Middle housing of a servo motor. Datum: front end face and axis; x right, y up, seen from the shaft end.
- End covers: shoulders 87.5 mm apart, spigots 75.97 mm × 4.5 mm with 73 × 1.5 O-rings. Four M4 screws each at (21.5, 36) and its quarter turns, reaching up to 8 mm in.
- Stator ring: 76 mm outside, 45 mm long, front end 20.5 mm back. It enters from the rear, must not turn at 7.1 N m up to 110 °C, and sheds its heat here.
- Clocking pin, 2 mm: top centre, 64 mm back.
- M5 mounting screws on a 90 mm circle: 8.5 mm heads pass outside the corners.
- Lead outlet on a flat 40 mm above the axis, its gasket enclosing window, pin and earth point: two M3 at x ±13, 72.5 mm back, sealed with thread-locker because their holes open into the bore; earth M3 at x 11.5, 81.3 mm back; a plug 15.9 mm wide drops through, 75.8 to 82.4 mm back.
- Body IP65. 20,000 a year.

The section is the same from end to end, so I extrude it in 6063-T6 and machine only bore, ends and holes. An 80 mm square with fluted corners lets the M5 heads pass with about 0.7 mm to spare and leaves eight lobes. Four of them take the M4 threads, tapped 10 mm deep, with about 2 mm of metal round each.

The bore is 76 mm, and 75.9 mm where the stator sits. Heated to 150 °C it grows 0.23 mm, enough to slide the ring in up to a land of 75.2 mm. Cold, it is 0.1 mm tight, and at 110 °C still 0.02 mm.

The wall is only 2 mm at top centre. At 13 mm to the side it is 4.3 mm, which gives the outlet's M3 screws a proper thread. Both ends flare by 0.4 mm over 1 mm so that the O-rings aren't cut. The window is 17.2 × 9 mm with rounded corners. Anodising protects the outside; bore, end faces, threads and earth point stay bare.

The model, in OpenSCAD:

```openscad
// Frame. z = 0 is its front end face, and it extends toward -z.
//
// The stations along the axis in the constants count from the motor's mounting face, 9.5 mm ahead of that end face, and are negative toward the rear.

$fn = 96;
eps = 0.01;

SIZE = 80;
FLUTE = 26;  // from the axis to the wall of a corner flute
FLUTE_R = 8;
LOBE_R = 4;
PITCH = 0.7;  // M4
FLANGE_T = 8;
FLANGE_STEP = 1.5;
TIE_AT = [21.5, 36];  // an M4 housing screw; the other three follow as a pinwheel
FRAME_FRONT = -FLANGE_T - FLANGE_STEP;
FRAME_L = 87.5;
FRAME_BORE = 76;
STATOR_SEAT = 75.9;  // shrunk on: 0.1 tight cold, 0.02 at 110 C, where it still holds 70 N m
FRAME_LEAD_IN = [0.4, 1];  // radial and along, for the O-rings
STATOR_STOP = [75.2, 3, 1.5];  // a land in the bore: diameter, length, ramp
TIE_THREAD = 10;
TIE_DRILL = 13;
STATOR_PIN = [2, 4];  // diameter and length; clocks the stator
STATOR_PIN_AT = -73.5;
WINDOW = [17.2, 9, 2.5];  // for the phase plug: across, along, corners
WINDOW_AT = -88.1;
EARTH_AT = [11.5, -90.8];  // across and along
STACK = 45;
STACK_FRONT = -30;
BLOCK_SCREW_AT = [13, -82];  // across and along

// A point's children and their turned copies about the axis.
module pattern(point, count = 4) {
    for (k = [0 : count - 1])
        rotate(360 * k / count) translate(point) children();
}

// The square with its four corner flutes.
module body_outline() {
    offset(r = LOBE_R) offset(delta = -LOBE_R)
        offset(r = -FLUTE_R) offset(delta = FLUTE_R)
            union() {
                square([SIZE, 2 * FLUTE], center = true);
                square([2 * FLUTE, SIZE], center = true);
            }
}

// A blind tapped hole that goes down from z = 0.
module tapped(d, pitch, thread, drilled) {
    core = (d - pitch) / 2;
    rotate_extrude()
        polygon([
            [0, eps], [d / 2, eps], [d / 2, -thread], [core, -thread],
            [core, -drilled], [0, -drilled - core * tan(20)]
        ]);
}

module tie_holes() {
    pattern(TIE_AT) tapped(4, PITCH, TIE_THREAD, TIE_DRILL);
}

module stator_bore() {
    bore = FRAME_BORE / 2;
    seat = STATOR_SEAT / 2;
    flare = FRAME_LEAD_IN[0];
    lead = FRAME_LEAD_IN[1];
    stop = STACK_FRONT - FRAME_FRONT;
    land = STATOR_STOP[0];
    long = STATOR_STOP[1];
    ramp = STATOR_STOP[2];
    rotate_extrude($fn = 360)
        polygon([
            [0, eps], [bore + flare, eps], [bore + flare, 0], [bore, -lead],
            [bore, stop + long + ramp], [land / 2, stop + long], [land / 2, stop], [seat, stop],
            [seat, stop - STACK], [bore, stop - STACK - ramp],
            [bore, lead - FRAME_L], [bore + flare, -FRAME_L],
            [bore + flare, -FRAME_L - eps], [0, -FRAME_L - eps]
        ]);
}

// Under the outlet block: the plug's window, two M3 for the block, one for the earth, and the stator pin's hole
module outlet_openings() {
    translate([0, SIZE / 2 + eps, -FRAME_FRONT])
        rotate([90, 0, 0])
            linear_extrude(8 + eps) {
                translate([0, WINDOW_AT])
                    offset(r = WINDOW[2])
                        square([WINDOW[0] - 2 * WINDOW[2], WINDOW[1] - 2 * WINDOW[2]], center = true);
                translate([0, STATOR_PIN_AT]) circle(d = STATOR_PIN[0]);
                for (at = [BLOCK_SCREW_AT, [-BLOCK_SCREW_AT[0], BLOCK_SCREW_AT[1]], EARTH_AT])
                    translate(at) circle(d = 3);
            }
}

difference() {
    translate([0, 0, -FRAME_L]) linear_extrude(FRAME_L) body_outline();
    stator_bore();
    tie_holes();
    translate([0, 0, -FRAME_L]) mirror([0, 0, 1]) tie_holes();
    outlet_openings();
}
```
